Seven steel plates, each 8 mm thick with a 22 mm bore, form a 64 mm wide weapon drum and need a hub that centres them and carries their bearings. Measured from the drum's middle, two plates lie to the right and five to the left of an 8 mm belt gap centred 12 mm to the right. Nine M4 bolts on a 14.5 mm radius clamp the stack. Needle bearings, 10 x 14 x 12 mm, sit centred at ±21.8 mm, and 15 mm thrust rings, 2 mm thick, have their outer faces at ±30 mm. A 6 mm wide, 3 mm pitch belt from a 20-tooth pulley turns the drum at half the motor's speed, and must slip in a hit. Its tooth tips lie 1.48 mm inside its pitch line. Hits reach 3,400 N; speed is 17,800 rpm. Two a year.

Everything that must run true is on this piece, so I turn it from 7075 and ream both bearing seats in one pass. The body is 21.97 mm across, to slide into the plates, and 63.6 mm long, so the bolts clamp the plates and not its ends. The seats are 13.97 mm, for a press fit on the cups. Between them I hollow it to 19 mm, leaving 1.5 mm of wall: a central hit gives 37 N m / 459 mm³ = 81 MPa, even without help from the plates. An 8 mm disc fills the belt gap and is clamped with the stack. Half speed needs a 19.1 mm pitch radius, so its track is 35.2 mm across. The track is smooth, to let the belt slip, and two flared rims, 6.6 mm apart, keep the belt in place.

The model, in OpenSCAD:

```openscad
// Drum core, built along z from the drum's middle, with the drum's right toward -z. Names in _X are places along z.

$fn = 96;
eps = 0.01;

LEAD_IN = 0.3;
PLATE_T = 8;
PLATES_LEFT = 5;
PLATES_RIGHT = 2;
DRUM_W = (PLATES_LEFT + PLATES_RIGHT + 1) * PLATE_T;
GROOVE_X = -DRUM_W / 2 + (PLATES_RIGHT + 0.5) * PLATE_T;
BOLTS = 9;
BOLT_R = 14.5;
BOLT_HOLE = 4.1;
PILOT_D = 22;  // every plate is bored to this, and centres on the core
DRUM_BEARING = [10, 14, 12];
CUP_PRESS = 0.03;  // a drawn cup in aluminium takes a bore within R7
THRUST_X = 30;
THRUST_SEAT_D = 15;
THRUST_T = 2;
BEARING_X = THRUST_X - THRUST_T - 0.2 - DRUM_BEARING[2] / 2;
HOLLOW_X = BEARING_X - DRUM_BEARING[2] / 2 - 0.3;
CORE_L = DRUM_W - 0.4;
CORE_D = PILOT_D - 0.03;
CORE_BORE = 19;
DRUM_PULLEY_D = 35.2;
TRACK_W = 6.6;  // two flared rims keep the belt on its track
TRACK_FLARE = 0.3;
TRACK_RIM_D = 39;

CUP_SEAT_R = (DRUM_BEARING[1] - CUP_PRESS) / 2;
CORE_INSIDE = [
    [THRUST_SEAT_D / 2 + LEAD_IN, CORE_L / 2],
    [THRUST_SEAT_D / 2, CORE_L / 2 - LEAD_IN],
    [THRUST_SEAT_D / 2, THRUST_X - THRUST_T],
    [CUP_SEAT_R + 0.1, THRUST_X - THRUST_T],
    [CUP_SEAT_R, THRUST_X - THRUST_T - LEAD_IN],
    [CUP_SEAT_R, HOLLOW_X],
    [CORE_BORE / 2, HOLLOW_X]
];
BELT_TRACK = [
    [TRACK_RIM_D / 2, GROOVE_X - TRACK_W / 2 - TRACK_FLARE],
    [DRUM_PULLEY_D / 2, GROOVE_X - TRACK_W / 2],
    [DRUM_PULLEY_D / 2, GROOVE_X + TRACK_W / 2],
    [TRACK_RIM_D / 2, GROOVE_X + TRACK_W / 2 + TRACK_FLARE]
];

module chamfered_cylinder(r, h, c) {
    rotate_extrude()
        polygon([
            [0, -h / 2], [r - c, -h / 2], [r, -h / 2 + c],
            [r, h / 2 - c], [r - c, h / 2], [0, h / 2]
        ]);
}

module belt_track() {
    rotate_extrude()
        polygon(concat(
            BELT_TRACK,
            [[TRACK_RIM_D / 2 + 1, BELT_TRACK[3][1]],
             [TRACK_RIM_D / 2 + 1, BELT_TRACK[0][1]]]
        ));
}

module core_inside() {
    end_r = CORE_INSIDE[0][0];
    end_z = CORE_L / 2 + eps;
    rotate_extrude()
        polygon(concat(
            [[0, end_z], [end_r, end_z]],
            CORE_INSIDE,
            [for (i = [len(CORE_INSIDE) - 1 : -1 : 0]) [CORE_INSIDE[i][0], -CORE_INSIDE[i][1]]],
            [[end_r, -end_z], [0, -end_z]]
        ));
}

module core() {
    difference() {
        union() {
            chamfered_cylinder(CORE_D / 2, CORE_L, LEAD_IN);
            translate([0, 0, GROOVE_X])
                cylinder(d = TRACK_RIM_D, h = PLATE_T, center = true);
        }
        belt_track();
        core_inside();
        for (k = [0 : BOLTS - 1])
            rotate([0, 0, k * 360 / BOLTS])
                translate([BOLT_R, 0, GROOVE_X])
                    cylinder(d = BOLT_HOLE, h = PLATE_T + 2 * eps, center = true);
    }
}

core();
```
